The frame of a hydraulic floor jack is two upright steel side plates. Between the front axle and the middle of the frame, their lower edges need one more tie that keeps them parallel.

- Plates: inner faces 80 mm apart, each 5.5 mm thick, with an 8.4 mm hole on a common axis.
- It must stop the plates both from closing and from spreading. It carries no share of the lifted load.
- Outside each plate go a flat washer of 1.6 mm, a spring washer of 2 mm and an M8 nut 6.8 mm high, tightened with a hand wrench.
- The plates' lower edge is 11 mm below the hole's centre, and the part should not hang below it. The lift arm, when fully lowered, passes 17.5 mm above the centre.
- Damp garages.
- Quantity: 50,000 a year.

This is a spacer and a tie in one. A 12 mm body, 80 mm long, ends in two shoulders that stop the plates from closing, and the nuts stop them from spreading. Against the 8.4 mm holes each shoulder bears on a ring 1.8 mm wide. The body reaches 6 mm from its centre, well inside the 11 mm below and the 17.5 mm above.

The ends are 8 mm and stand 57.4 mm from the middle, which leaves 1.5 mm of thread beyond each nut. The M8 thread covers the last 11 mm, so the plate itself sits on plain shank.

With no lifting load to bend it, low-carbon cold-heading steel C10C is enough and needs no heat treatment. At 50,000 a year both ends are extruded on a header and the threads rolled, with no turning. Zinc plating handles the damp.

CAD program (OpenSCAD, mm):

```openscad
// Tie rod.

$fn = 96;

PLATE_T = 5.5;  // a side plate's thickness
INSIDE = 40;    // its inner face from the middle
OUTSIDE = INSIDE + PLATE_T;
TIE_D = 12;
NUTS = [[8, 6.8], [12, 10.8]];         // ISO 4032: thread, height
WASHERS = [[8, 1.6], [12, 2.5]];       // ISO 7089: thread, thickness
SPRING_WASHERS = [[8, 2], [12, 2.5]];  // DIN 127 B: thread, thickness

// The height of washer, spring washer and nut.
function stack(d) = lookup(d, WASHERS) + lookup(d, SPRING_WASHERS) + lookup(d, NUTS);

// The outline of a shaft that is alike at both ends, from the half above z = 0.
function both_ways(half) = concat(
    [for (i = [len(half) - 1 : -1 : 0]) [half[i][0], -half[i][1]]],
    half
);

function threaded_end(d, z) = [[d / 2, z - d / 8], [d * 3 / 8, z], [0, z]];

TIE_TIP = OUTSIDE + stack(8) + 1.5;
TIE_OUTLINE = both_ways(concat([[TIE_D / 2, INSIDE], [4, INSIDE]], threaded_end(8, TIE_TIP)));

rotate_extrude()
    polygon(TIE_OUTLINE);
```
